A control box on a field vehicle, exposed to rain and dust, needs a removable cover.

- The case is aluminium, 200 × 126 mm outside with 8 mm corners, and flat on top.
- A soft silicone cord of 2 mm lies in a groove 1.5 deep, on a path 177 × 117 mm. It pushes back with about 0.5 N per mm of length.
- Four M5 screws on 184 × 110 mm, outside the cord, go through cover and case into the vehicle. There are no others.
- The cover must keep the cord squeezed midway between screws.
- Fifteen a year.

The cord stands 0.5 mm out of its groove, and that is all the squeeze there is. The cover's bow between screws 184 mm apart has to stay well inside it.

I take half the cover as a strip 63 mm wide, loaded with 0.5 N/mm. In 5 mm aluminium it bows 0.16 mm, which leaves two thirds of the squeeze. In 3 mm the same load would bow it about 0.75 mm. The cord's push fades as it springs back, so the bow would settle near 0.35 mm, but that leaves only about 0.15 mm of squeeze, too little for a cord that takes a set with age. So the thickness is 5 mm, and the sheet needs no ribs or folded edges.

The outline matches the case, 200 × 126 mm with 8 mm corners, so no ledge holds water. The four holes are 5.5 mm; as they lie outside the cord, the screws need no seals. Flat 5052 sheet, laser-cut with its holes, is finished as it comes off the machine and can stay bare outdoors.

CAD program (CadQuery, mm):

```python
"""Node lid."""

import cadquery as cq

CLEAR = {3: 3.4, 4: 4.5, 5: 5.5, 6: 6.6, 8: 9, 10: 11, 12: 13.5, 16: 17.5}
NODE = (200, 126, 45)
NODE_SCREWS = (184, 110)
NODE_LID_T = 5

result = (
    cq.Workplane("XY")
    .box(*NODE[:2], NODE_LID_T)
    .edges("|Z")
    .fillet(8)
    .faces(">Z")
    .workplane(origin=(0, 0, 0))
    .rarray(*NODE_SCREWS, 2, 2)
    .hole(CLEAR[5])
)
```
